In a lathe's tool turret, an oil-driven ring piston locks the tooth coupling. This part closes the front of the piston's cylinder. Depths count from the housing's face.

- Housing: bore 256 mm, 20 deep, ending on a shoulder that starts at diameter 253.4.
- A ring screwed to the face holds the part in. Its recess goes 3 mm beyond the face, from diameter 231 to 256.4.
- The piston's neck, diameter 231.94, slides 4 mm through the part and is guided by it.
- Oil at 35 bar stands behind the part whenever the piston is freed. Neither diameter may leak.
- Two switches of diameter 5 reach the neck from one side. They lie parallel, 6 mm to either side of a line through the axis, 5.2 and 8.8 deep. Seen from the front, with the switches on the right, the one 5.2 deep is the upper.
- 120 a year.

The oil pushes this ring outward with 3.5 MPa x π(128² − 116²) = 32 kN. I let the screwed ring take that: the collar lies between the housing's shoulder and the floor of the recess, so it needs no thread or screws. That space is 23 long and the collar 22.9, because one of 23, turned a little long, would hold the ring off the housing's face. The 0.1 of play is taken off the rear. With this length and the depths of 20 and 3 each held to 0.03, it stays between 0.01 and 0.19.

It is turned from 42CrMo4, because the piston slides in its bore. The bore of 232 leaves the neck 0.03 a side. The outside, 255.78, has 0.11 a side in the housing, so the collar can settle on the neck and not pinch it.

One groove inside and one outside take O-rings of 3.5 cord, squeezed by about a fifth. They lie at the same depth, with 6.4 of steel between them. Both switch holes, 5.5 wide, are in front of the grooves and so on the dry side; the nearer one leaves a land of 1.4. They give the switches 0.25 a side; at 5.2 wide it would be 0.1, and a collar pushed back by its full play would bear on them. On its way in, though, the outer O-ring is pushed, squeezed, over the mouths of the two switch holes in the housing's bore, and their edges can cut it. I ask the housing's designer to have those edges rounded by 1 and smoothed before the collar goes in. Over a mouth the O-ring stands out by the 0.7 that it is squeezed, so a rounding of 1 leads it back in. The rounding ends 12.3 deep, 0.6 short of the groove, and leaves the O-ring's seat whole.

CAD program (build123d, mm):

```python
"""Lock collar. Shuts the cylinder; the fixed ring holds it in."""

import math
from build123d import *

LOCK_R = (75, 116)
LOCK_Z = (-34, -5)
LOCK_STROKE = 4
LOCK_HEAD_R = 126
COLLAR_R = 128
COLLAR_Z = (-20, 3)  # the space for the collar
COLLAR_PLAY = 0.1  # taken off the rear, so that the fixed ring lies on the housing's face
LOCK_HUB_R = 105
GROOVE_DEPTH = 2.8
GROOVE_W = 4.15
LOCK_SEALS = {"Head seal": (LOCK_HEAD_R, -1, -28.5), "Hub seal": (LOCK_HUB_R, 1, -28.5), "Neck seal": (LOCK_R[1], 1, -15), "Collar seal": (COLLAR_R, -1, -15)}  # radius sealed, side of the groove, z
SWITCH_D = 5
SWITCH_WINDOW = 0.2
SWITCHES = {"locked": (LOCK_R[1] + 0.4, 6, LOCK_Z[1] - SWITCH_WINDOW), "freed": (LOCK_R[1] + 0.4, -6, LOCK_Z[1] - LOCK_STROKE + SWITCH_WINDOW)}
RIGHT = (1, 0, 0)
CUT = Mode.SUBTRACT
LOW = (Align.CENTER, Align.CENTER, Align.MIN)


def outline(points):
    """A face through corners (u, v), or (u, v, radius) where they are rounded."""
    corners, turns = [Vector(*p[:2]) for p in points], []
    for k, (p, given) in enumerate(zip(corners, points)):
        a, b = (corners[k - 1] - p).normalized(), (corners[(k + 1) % len(corners)] - p).normalized()
        r, half = given[2] if len(given) > 2 else 0, math.radians(a.get_angle(b)) / 2
        turns.append((p + a * (r / math.tan(half)), p + (a + b).normalized() * (r / math.sin(half) - r), p + b * (r / math.tan(half))) if r > 0 else (p, None, p))
    edges = []
    for (a, middle, b), (following, _, _) in zip(turns, turns[1:] + turns[:1]):
        if middle is not None:
            edges.append(Edge.make_three_point_arc(a, middle, b))
        if (following - b).length > 1e-6:
            edges.append(Edge.make_line(b, following))
    return Face(Wire(edges))


def rectangle(u, v, r=0):
    return [(u[0], v[0], r), (u[1], v[0], r), (u[1], v[1], r), (u[0], v[1], r)]


def rods(points, direction, d, length, mode=Mode.ADD):
    with Locations(*[Plane(p, z_dir=direction).location for p in points]):
        Cylinder(d / 2, length, align=LOW, mode=mode)


def turned(points, mode=Mode.ADD):
    """Corners (r, z) revolved about z."""
    revolve(Plane.XZ * outline(points), Axis.Z, mode=mode)


def grooves(*seals):
    for r, side, z in [LOCK_SEALS[name] for name in seals]:
        turned(rectangle((r, r + side * GROOVE_DEPTH), (z - GROOVE_W / 2, z + GROOVE_W / 2)), CUT)


outside, rear = COLLAR_R - 0.11, COLLAR_Z[0] + COLLAR_PLAY
with BuildPart() as collar:
    turned([(LOCK_R[1] + 0.5, rear), (outside - 0.5, rear), (outside, rear + 0.5), (outside, COLLAR_Z[1] - 0.5), (outside - 0.5, COLLAR_Z[1]), (LOCK_R[1], COLLAR_Z[1]), (LOCK_R[1], rear + 0.5)])
    grooves("Neck seal", "Collar seal")
    rods([(0, *at[1:]) for at in SWITCHES.values()], RIGHT, SWITCH_D + 0.5, COLLAR_R, CUT)  # more room than the collar has play

result = collar.part
```
